In a power wheelchair's frame, an actuator's 30 mm wide tail hooks over a fixed 25 mm steel rod and rocks a few degrees on it. Measured from the inner face of the side plate that holds the rod's end, the tail's near face is 22 mm away, and a collar stops it on its far side. Design the part that keeps the tail from drifting toward the plate while leaving it free to rock. The actuator pushes square to the rod, so only small side forces arrive here. Rain and road dirt can reach the place, and 600 are needed a year.

The part only has to fill a gap on a rod, so it is a plain ring, slid on before the frame is closed and needing no fixing of its own. It is 21.6 mm long. That leaves 0.4 mm of the 22 mm gap as play, so the tail can rock without being pinched.

The 26 mm bore passes the 25 mm rod easily, even with a coat of dirt. An outside diameter of 30 mm gives a 2 mm wall, which bears on the plate at one end and on the flanks of the hook at the other. With so little side force, aluminium is enough. It is sawn from 6063 tube and anodised against the wet, with no turning.

CAD program (CadQuery, mm):

```python
"""Eye spacer, drawn in place: z runs along the rod from the middle of the frame.

The side plate's inner face is at z = 123, and the tail's near face at z = 101.
"""

import cadquery as cq

INNER = 123
LANE = 86
EYE_W = 30


def ring(outside, bore, z0, z1):
    return (
        cq.Workplane("XY", origin=(0, 0, z0))
        .circle(outside / 2)
        .circle(bore / 2)
        .extrude(z1 - z0)
    )


result = ring(30, 26, LANE + EYE_W / 2 + 0.4, INNER)
```
